Left side of a bench robot's base. In mm: x from the machine's middle, y from its front, z from the bench.
- Outer face at x −323, length y 54 to 576, height z 15 to 130.
- Two cross members end at x −311, y 150 and 365, z 90.5: M6 threads 16 either side, 6 mm dowel between.
- Post on the outer face: M8 at y 432 and 468, z 48 and 104; 6 mm dowels at y 408 and 492, z 76; 22 mm cable hole at y 468, z 76. It brings 170 N and, in a crash, 125 N m.
- At x −301: deck screws M5, y 80, 245, 530 (6 mm deck, top z 130); tray screws M4, y 190, 330, 500 (2 mm tray, underside z 15); M8 feet, y 90, 545.
- Rear panel: M4, x −317, z 50, 100. Front caps: M3, y 60, z 44, 102.
- 300 a year.

Deck and tray need a continuous ledge along the whole length, so the section does the work: an extrusion in 6063-T6, sawn, drilled and tapped. It is a 12 mm web with two ledges reaching 20 mm inward. The upper ledge lies 6 mm below the web's top and the lower one 2 mm above its foot, so deck and tray end flush.

The web's 12 mm give the post's M8 bolts one and a half diameters of thread. The 125 N m of a crash, over bolts 56 mm apart, pulls with 2,200 N, shared by two. The cross members' screw heads sink 6.5 mm, which leaves 5.5 mm under them and a flat outside. The ledges are 9 and 10 mm thick, enough for the M5 deck threads and the M8 feet. Dowel holes take the position, so the screws only clamp. Two shallow grooves run along the outer face.

The model, in CadQuery:

```python
"""Left side member."""

import cadquery as cq

PITCH = {4: 0.7}
CLEARANCE = {6: 6.6}
HEAD_ROOM = {6: 11}
DOWEL_PRESS, DOWEL_SLIP = -0.02, 0.02
PROFILE_R = 0.5
BASE_HALF, BASE_BOTTOM, DECK_TOP, BASE_REAR = 323, 15, 130, 576
DECK_T, TRAY_T, SIDE_WEB, SIDE_WIDTH = 6, 2, 12, 32
DECK_UNDER, TRAY_TOP, BASE_INNER = DECK_TOP - DECK_T, BASE_BOTTOM + TRAY_T, BASE_HALF - SIDE_WEB
SIDE_GROOVES, FLANGE_X = (36, 120), 301
NOSE_REAR = 54
NOSE_CAP_SCREWS = ((60, 44), (60, 102))
FOOT_Y = (90, 545)
CROSS_Y = (150, 365)
CROSS_H = 25
CROSS_SCREW = 16
TRAY_SCREWS = [(FLANGE_X, y) for y in (190, 330, 500)]
REAR_SCREWS = [(z, BASE_HALF - SIDE_WEB / 2) for z in (50, 100)]
DECK_SCREW_Y = (80, 245, 530)
Y_BED_Z = 103
COLUMN_Y = 450
COLUMN_BOLT_Y, COLUMN_BOLT_Z, CABLE_WAY = (-18, 18), (48, 104), (18, 76, 22)
COLUMN_DOWEL_Y = (-42, 42)
COLUMN_DOWEL_Z = 76


def side_member_section():
    lip = BASE_HALF - SIDE_WIDTH
    grooves = [
        corner
        for z in SIDE_GROOVES
        for corner in ((BASE_HALF, z - 3), (BASE_HALF - 3, z - 3), (BASE_HALF - 3, z + 3), (BASE_HALF, z + 3))
    ]
    return [
        (BASE_INNER, BASE_BOTTOM),
        (BASE_HALF, BASE_BOTTOM),
        *grooves,
        (BASE_HALF, DECK_TOP),
        (BASE_INNER, DECK_TOP),
        (BASE_INNER, DECK_UNDER),
        (lip, DECK_UNDER),
        (lip, DECK_UNDER - 9),
        (BASE_INNER, DECK_UNDER - 9),
        (BASE_INNER, TRAY_TOP + 10),
        (lip, TRAY_TOP + 10),
        (lip, TRAY_TOP),
        (BASE_INNER, TRAY_TOP),
    ]


def section_corner(edge):
    center = edge.Center()
    return round(center.x), round(center.z)


def make_right_side_member():
    cross_z = Y_BED_Z - CROSS_H / 2
    top_corner = [(BASE_HALF, DECK_TOP)]
    web_corners = [(BASE_INNER, DECK_UNDER - 9), (BASE_INNER, TRAY_TOP + 10)]

    member = (
        cq.Workplane("XZ", origin=(0, NOSE_REAR, 0))
        .polyline(side_member_section())
        .close()
        .extrude(-(BASE_REAR - NOSE_REAR))
    )
    member = member.edges("|Y").filter(lambda e: section_corner(e) not in top_corner + web_corners).fillet(PROFILE_R)
    member = member.edges("|Y").filter(lambda e: section_corner(e) in top_corner).fillet(2)
    member = member.edges("|Y").filter(lambda e: section_corner(e) in web_corners).fillet(3)

    # outer face
    member = (
        member.copyWorkplane(cq.Workplane("YZ", origin=(BASE_HALF, 0, 0)))
        .pushPoints([(y + s, cross_z) for y in CROSS_Y for s in (-CROSS_SCREW, CROSS_SCREW)])
        .cboreHole(CLEARANCE[6], HEAD_ROOM[6], 6.5, SIDE_WEB)
        .pushPoints([(y, cross_z) for y in CROSS_Y])
        .hole(6 + DOWEL_SLIP, SIDE_WEB)
        .pushPoints([(COLUMN_Y + y, z) for y in COLUMN_BOLT_Y for z in COLUMN_BOLT_Z])
        .hole(8, SIDE_WEB)
        .pushPoints([(COLUMN_Y + y, COLUMN_DOWEL_Z) for y in COLUMN_DOWEL_Y])
        .hole(6 + DOWEL_PRESS, 10)
        .pushPoints([(COLUMN_Y + CABLE_WAY[0], CABLE_WAY[1])])
        .hole(CABLE_WAY[2], SIDE_WEB)
        .pushPoints(NOSE_CAP_SCREWS)
        .hole(3, SIDE_WEB)
    )

    # deck flange
    member = (
        member.copyWorkplane(cq.Workplane("XY", origin=(0, 0, DECK_UNDER)))
        .pushPoints([(FLANGE_X, y) for y in DECK_SCREW_Y])
        .hole(5, 9)
    )

    # tray flange
    member = (
        member.copyWorkplane(cq.Workplane("XY", origin=(0, 0, TRAY_TOP + 10)))
        .pushPoints(TRAY_SCREWS)
        .hole(4, 10)
        .pushPoints([(FLANGE_X, y) for y in FOOT_Y])
        .hole(8, 10)
    )

    # blind M4 threads in the rear end, drilled three pitches deeper
    return (
        member.copyWorkplane(cq.Workplane("ZX", origin=(0, BASE_REAR, 0)))
        .pushPoints(REAR_SCREWS)
        .hole(4, 10)
        .pushPoints(REAR_SCREWS)
        .hole(4 - PITCH[4], 10 + 3 * PITCH[4])
    )


right = make_right_side_member()

result = right.mirror("YZ")
```
